Please design the fixed upper shell of a desktop robot arm's base. Bench is z = 0, the first joint's axis x = y = 0.

Two 30 × 37 × 4 bearings, preloaded back to back, have lower faces at z = 54.9 and 66.9, and see 3.5 N·m of tilt: 170 N each over their effective spread of 21 mm. The motor (45.2 × 24.7) hangs below, mounting face z = 45.3, Ø20 boss upwards, beside it a gear cover as high (1.5 mm), 14 wide and reaching to y = 16, tail to +y, screw holes at (±10.25, 8.3). A lead with a 12 × 2 plug passes up beside the boss, near x = −15, y = 0. Floor posts at (±21.5, ±21.5) end at z = 34. The floor fits inside the shell's rim at z = 4, and has a lip under the display, 11 mm deep and up to z = 8.5.

A 54 mm display centred on z = 33 faces −y at y = −53. Pin rows, 2.54 pitch, need openings: 15 at each side (y = −38.5), 8 on top; also its USB-C at −x, y = −46.8, and the power key 9.5 mm above that. The pins' board, 1.6 mm thick, stands behind the display at y = −36.4; its top edge, at z = 59, needs a hold. The supply plug leaves from (−32.7, −19.6, 21.1) at 230° from +x.

The Ø45 link above z = 71 has an 8° lug, radius 18.7 to 21.3, at −y when the joint is at zero, to be stopped at ±168°. Moulds may have two slides. 3,000 a year.

The bearings set the structure, and the display sets the outline. I injection-mould the shell in ABS, opening along the joint axis. The openings in the hood's two sides then need one slide each, which uses up the allowance.

The bearings sit in a barrel 41.6 mm across, tied to the drum by six ribs. Their seat is wider than the rings for a bond, since a press fit in ABS relaxes: with its 0.6° draft, by 0.11 to 0.20 mm in diameter at the lower ring and 0.37 to 0.43 mm at the upper. The lower ring stops on twelve beads. At 170 N, the upper ring, which has 3.3 mm of seat below the lead-in, presses on it with 170/(37 × 3.3) = 1.4 MPa.

The motor's boss is piloted in the deck under the bearings, and its case sits between cheeks with 0.3 mm of crush, which take the torque. A 13.2 × 4 mm slot lets the lead's plug through. Wells from the top bring four screws down onto the posts.

At the seam a 16° lug meets the link's 8° one: 180 − 12 = 168° each way.

The model, in CadQuery:

```python
"""Base housing. Its joint is number 0 (TURRET); the link on it is SHOULDER, whose radius sets the neck and the stop."""

import math
import cadquery as cq

NECK_Z = 71  # the J1 seam
WALL, DRAFT = 2.2, 0.6
SLOPE = math.tan(math.radians(DRAFT))
SEAM = 0.5
RIB = 1.3
HEAD_HOLE = 4.2
SCREW_HOLE = 2.3
MARK, MARK_ANGLE = (0.7, 4, 0.3), 180  # zero mark: width, length, depth; and where it lies round the joint
SHOULDER_R = 22.5
SERVO_BOSS = 27.2  # from a large servo's axis to its cheeks
SEAT_BEADS = 12
BOND = 0.12
PLAY = 0.2
CRUSH = 0.3
BOSS_PLAY, BOSS_LAND, BEAD = 0.1, 1.4, 2  # of a servo's boss in the deck, the length of that pilot, and the round edge of a cheek or rib
COLLAR_WALL, MOUNT_BOSS, CHEEK_ROOT = 1.6, 6.6, -5  # under the deck of a large servo: round its pilot and its screws; where its cheeks start
DIAGONALS = (45, 135, 225, 315)
DROP = 8


class TURRET:
    od = 37
    races = (-8.1 - DROP, -4.1)
    barrel = 41.6
    horn_z = -13 - DROP
    deck = -15.4 - DROP
    notch = 14.9


class STOP:
    fixed = 16
    height = 2.6
    rim = 1.2


SLOT = (13.2, 4)


class BIG:
    mount = -4.7
    w = 24.7
    boss_d = 20
    gear = (16, 14)
    screws = [(8.3, -10.25), (8.3, 10.25)]


DRUM_R, DRUM_BOTTOM, DRUM_TOP, DRUM_EDGE, DRUM_WALL, FLARE_R = 43.3, 4, 62, 5, 3, 10
HOOD_W, HOOD_FRONT, HOOD_WALL, HOOD_BLEND, ROOF = 58, -53.3, 1.25, 8, 1.85
CHIN = (11, 8.5)  # depth and top of the floor's lip under the display
BASE_SCREWS = [(x, y) for x in (-21.5, 21.5) for y in (-21.5, 21.5)]
BASE_WELL, POST_TOP, POST_D = 7, 34, 6.4
PITCH, SLOT_Y, SIDE_PINS, TOP_PINS = 2.54, -38.5, 15, 8  # pin sockets at 2.54 pitch
SLOT_PLAY = (0.6, 0.5)  # along and across a slot, so that a square-cornered plug goes in
DISPLAY_CORNER, DISPLAY_Z = 4, 33
BOARD_T = 1.6
POWER_Z = 13
JACK_AT, JACK_ANGLE, JACK_AXIS, JACK_SLOT = (-32.7, -19.6), 230, 6.5, 10  # socket for a 5.5 x 2.1 barrel plug
IO_Y = -35.6
IO_GRIP = 18
HERE, FLIP = cq.Location(), cq.Location((0, 0, 0), (1, 0, 0), 180)


def frame(origin, x, z):
    return cq.Location(cq.Plane(origin, x, z))


def polar(d, angles):
    return [(d / 2 * math.cos(math.radians(a)), d / 2 * math.sin(math.radians(a))) for a in angles]


def turn(angle):
    return cq.Location((0, 0, 0), (0, 0, 1), angle)


def placed(part, on):
    return cq.Workplane(obj=part.val().moved(on))


OUT = frame((0, 0, NECK_Z), (0, 1, 0), (0, 0, 1))
MOUNT_Z = TURRET.horn_z + BIG.mount  # where the servo's boss enters its pilot: its case lies on a collar there


def pins(spots, d, root, tip, on=HERE, draft=DRAFT):
    """Round bosses or holes, d across at the tip and drafted towards the root."""
    height = abs(tip - root)
    along = cq.Vector(0, 0, 1 if tip > root else -1)
    if draft:
        pin = cq.Solid.makeCone(d / 2 + height * math.tan(math.radians(draft)), d / 2, height, dir=along)
    else:
        pin = cq.Solid.makeCylinder(d / 2, height, dir=along)
    return cq.Workplane().newObject([pin.moved(on * cq.Location((x, y, root))) for x, y in spots])


def ribs(spots, size, root, tip, on=HERE, corner=0, draft=DRAFT):
    """Ribs or pockets, `size` at the tip and drafted towards the root. A spot is (x, y) or (x, y, angle)."""
    height = abs(tip - root)
    grow = height * math.tan(math.radians(draft))
    outline = cq.Sketch().rect(size[0] + 2 * grow, size[1] + 2 * grow)
    if corner:
        outline = outline.vertices().fillet(corner + grow)
    rib = cq.Workplane().placeSketch(outline).extrude(height, taper=draft)
    if tip < root:
        rib = placed(rib, FLIP)
    return cq.Workplane().newObject(
        [rib.val().moved(on * cq.Location((s[0], s[1], root)) * turn(sum(s[2:]))) for s in spots])


def blocks(spots, size, start, end, on=HERE, corner=0):
    return ribs(spots, size, start, end, on, corner, draft=0)


def turned(points):
    """A profile of (radius, z), revolved about z."""
    return cq.Workplane("XZ").polyline(points).close().revolve(360, (0, 0, 0), (0, 1, 0))


def pin_slot(count):
    return count * PITCH + SLOT_PLAY[0], PITCH + SLOT_PLAY[1]


def zero_mark(radius):
    """A groove from the seam."""
    return ribs([(radius - MARK[2] + 1, 0)], (2, MARK[0]), 0, -MARK[1], OUT * turn(MARK_ANGLE))


def lug(radii, width, root, tip, on=HERE):
    """A drafted piece of a ring, `width` degrees wide."""
    inner, outer = [polar(2 * r, (-width / 2, width / 2)) for r in radii]
    piece = (
        cq.Workplane()
        .moveTo(*inner[0])
        .lineTo(*outer[0])
        .threePointArc((radii[1], 0), outer[1])
        .lineTo(*inner[1])
        .threePointArc((radii[0], 0), inner[0])
        .close()
        .extrude(tip - root, taper=DRAFT)
    )
    return placed(piece, on * cq.Location((0, 0, root)))


def seat_r(z):
    return TURRET.od / 2 + BOND + (z - sum(TURRET.races) / 2) * SLOPE


def bearing_chamber():
    """The mouth of a servo's link: the bearings' seat, round beads that the lower one stops on, and the holes of the deck behind it.
    The lead's spiral lies on the deck, so no screw stands out of it. One pin of the mould forms the seat and the pilot of the servo's boss."""
    deck, floor, mount, shoulder, pilot = TURRET.deck, TURRET.deck + WALL, MOUNT_Z, TURRET.races[0], BIG.boss_d + BOSS_PLAY
    beads = polar(TURRET.od + 2 * BOND, [(k + 0.5) * 360 / SEAT_BEADS for k in range(SEAT_BEADS)])
    chamber = (
        turned([(0, floor), (seat_r(floor), floor), (seat_r(-0.8), -0.8), (seat_r(0) + 0.6, 0), (0, 0)])
        .cut(pins(beads, BEAD, floor - 1, shoulder, draft=1))
        .union(pins([(0, 0)], pilot, mount - 0.2, mount + 0.3, draft=45))
        .union(pins([(0, 0)], pilot, floor + 1, mount - 1, draft=0))
        .union(pins([(0, 0)], pilot + 1, floor + 1, mount + BOSS_LAND, draft=1.5))
        .union(slot((0, TURRET.notch), deck - 0.5, floor + 1))
        .union(blocks([(BIG.gear[0] / 2 + 0.3, 0)], (BIG.gear[0], BIG.gear[1] + 0.4), deck, mount - 1, corner=3))
        .union(pins(BIG.screws, SCREW_HOLE, floor + 1, mount - 1, draft=0))
        .union(pins(BIG.screws, HEAD_HOLE, floor + 1, mount + WALL, draft=1.5))
    )
    return placed(chamber, OUT)


def slot(at, start, end):
    return cq.Workplane("XY", origin=(*at, start)).slot2D(*SLOT).extrude(end - start)


def fixed_stop():
    """On the mouth of the servo's link."""
    return lug((seat_r(0), SHOULDER_R - STOP.rim - PLAY), STOP.fixed, -1, STOP.height, OUT)


def cheeks(width, span, root, depth):
    """A cross rib whose notch takes a servo's case, and its torque. The notch's floor is z = 0; the case crushes its round edges, whose tips lead it in."""
    edge, r = (width - CRUSH + BEAD) / 2, BEAD / 2
    rib = ribs([(0, 0)], (RIB, span), root, depth).cut(ribs([(0, 0)], (6, 2 * edge), depth + 1, 0))
    post = turned([(0, root), (r - root * SLOPE, root), (r - (depth - 1) * SLOPE, depth - 1), (r / 2, depth), (0, depth)])
    for side in (-1, 1):
        rib = rib.union(post.translate((0, side * edge, 0)))
    return rib


def base_block(drum, hood, top, edge):
    """Drum and hood as one drafted block with a rounded top edge."""
    front, inset = HOOD_FRONT - 12, (top - DRUM_BOTTOM) * SLOPE
    block = cq.Solid.makeLoft(
        [base_outline(drum, hood, front, DRUM_BOTTOM),
         base_outline(drum - inset, hood - 2 * inset, front + inset, top)],
        True,
    )
    return cq.Workplane(obj=block).faces(">Z").edges("not <Y").fillet(edge)


def base_outline(drum, hood, front, z):
    blend = HOOD_BLEND + (HOOD_W - hood) / 2
    x = hood / 2 + blend  # the blend's centre
    y = -math.sqrt((drum + blend) ** 2 - x ** 2)
    touch = drum / (drum + blend)
    return (
        cq.Workplane("XY", origin=(0, 0, z))
        .moveTo(hood / 2, front)
        .lineTo(hood / 2, y)
        .tangentArcPoint((x * touch, y * touch), relative=False)
        .threePointArc((0, drum), (-x * touch, y * touch))
        .tangentArcPoint((-hood / 2, y), relative=False)
        .lineTo(-hood / 2, front)
        .close()
        .val()
    )


def flare(inset, top):
    """The neck's hollow curve, from the roof up to `top`."""
    x, z = SHOULDER_R + FLARE_R, DRUM_TOP + FLARE_R
    radius = FLARE_R + inset
    start = math.pi + math.asin((z - top) / radius)
    middle = (start + 1.5 * math.pi) / 2
    return (
        cq.Workplane("XZ")
        .moveTo(x, z - radius)
        .threePointArc((x + radius * math.cos(middle), z + radius * math.sin(middle)),
                       (x + radius * math.cos(start), top))
        .lineTo(0, top)
        .lineTo(0, z - radius - 1)
        .lineTo(x, z - radius - 1)
        .close()
        .revolve(360, (0, 0, 0), (0, 1, 0))
    )


def hood_face():
    return cq.Plane((0, HOOD_FRONT, DRUM_BOTTOM), (1, 0, 0), (0, 1, -SLOPE))


def side_frame(side):
    return frame((side * HOOD_W / 2, 0, DISPLAY_Z), (0, 1, 0), (side, 0, 0))


def side_slot(side):
    """The slot of a pin socket in one side of the hood."""
    return ribs([(SLOT_Y, 0)], pin_slot(SIDE_PINS)[::-1], 3, -2.5, side_frame(side), corner=0.5)


def jack_opening(width=JACK_SLOT):
    """A slot from the housing's rim up to the supply plug. A tongue of the floor closes it under the plug."""
    z = POWER_Z + BOARD_T + JACK_AXIS
    drop = z - DRUM_BOTTOM + 1
    a = math.radians(JACK_ANGLE)
    mouth = cq.Plane((*JACK_AT, z), (-math.sin(a), math.cos(a), 0), (math.cos(a), math.sin(a), 0))
    return (
        cq.Workplane(mouth)
        .moveTo(-width / 2, 0)
        .threePointArc((0, width / 2), (width / 2, 0))
        .lineTo(width / 2 + 2 * drop * SLOPE, -drop)
        .lineTo(-width / 2 - 2 * drop * SLOPE, -drop)
        .close()
        .extrude(9)
    )


def board_grips(root, tip):
    """Two forks that take an edge of the board behind the display."""
    return ribs([(s * IO_GRIP, IO_Y - BOARD_T / 2 + k * (BOARD_T + RIB + 2 * PLAY) / 2) for s in (-1, 1) for k in (-1, 1)], (6, RIB), root, tip)


def make_room(ceiling):
    deck = TURRET.deck
    servo_cheeks = placed(cheeks(BIG.w, 50, MOUNT_Z - CHEEK_ROOT, 10), OUT * cq.Location((SERVO_BOSS, 0, MOUNT_Z)) * FLIP)
    spokes = [(*at, a) for a in (0, 180, *DIAGONALS) for at in polar(2 * 32, [a])]
    return (
        base_block(DRUM_R - DRUM_WALL, HOOD_W - 2 * HOOD_WALL, ceiling, DISPLAY_CORNER - 0.5)
        .union(flare(ROOF, DRUM_TOP + 3))
        .cut(pins([(0, 0)], TURRET.barrel, 0, deck, OUT))
        .cut(pins(BASE_SCREWS, BASE_WELL + 3.4, DRUM_TOP + 4, POST_TOP - 1.5))
        .union(pins(BASE_SCREWS, POST_D + 0.1, POST_TOP - 2, POST_TOP, draft=0))
        # the collar and two bosses that a large servo lies on, and the cheeks at its tail
        .cut(pins([(0, 0)], BIG.boss_d + BOSS_PLAY + 2 * COLLAR_WALL, deck + 1, MOUNT_Z, OUT))
        .cut(pins(BIG.screws, MOUNT_BOSS, deck + 1, MOUNT_Z, OUT))
        .cut(servo_cheeks)
        .cut(ribs(spokes, (24, RIB), DRUM_TOP + 4, NECK_Z + deck + 1))
        .cut(board_grips(DRUM_TOP, ceiling - 4.5))
    )


def make_base_housing():
    ceiling = DRUM_TOP - ROOF
    scoop = (  # thumb scoop over the display
        cq.Workplane("XY", origin=(0, HOOD_FRONT, DRUM_TOP - 0.8))
        .slot2D(26, 12)
        .workplane(offset=1)
        .slot2D(35, 21)
        .loft(ruled=True)
    )
    right, left = side_frame(1), side_frame(-1)
    return (
        base_block(DRUM_R, HOOD_W, DRUM_TOP, DRUM_EDGE)
        .union(flare(0, NECK_Z - SEAM / 2))
        .cut(make_room(ceiling))
        .cut(cq.Workplane(hood_face()).rect(200, 200).extrude(-20))
        .cut(ribs([(0, HOOD_FRONT)], (HOOD_W + 4, 2 * CHIN[0] + 0.2), DRUM_BOTTOM - 1, CHIN[1] + 0.1))
        .cut(bearing_chamber())
        .cut(pins(BASE_SCREWS, BASE_WELL - 0.6, NECK_Z, POST_TOP + WALL))
        .cut(pins(BASE_SCREWS, 3.2, POST_TOP - 1, POST_TOP + WALL + 1, draft=0))
        .cut(blocks([(0, SLOT_Y)], pin_slot(TOP_PINS), DRUM_TOP + 1, ceiling - 1, corner=0.5))
        .cut(scoop)
        # on the right shallow blind grooves, on the left the window of USB-C and key
        .cut(side_slot(1))
        .cut(ribs([(SLOT_Y - 9.5, (k - 5) * PITCH) for k in range(11)], (6, 1.1), 3, -0.7, right))
        .cut(ribs([(SLOT_Y + 4.5, 0)], (1.1, SIDE_PINS * PITCH - 2), 3, -0.7, right))
        .cut(side_slot(-1))
        .cut(ribs([(SLOT_Y - 8.3, 0)], (7.5, 28), 3, -2.5, left, corner=1.5))
        .cut(jack_opening())
        .union(fixed_stop())
        .cut(zero_mark(SHOULDER_R + 0.1))
    )


result = make_base_housing()
```
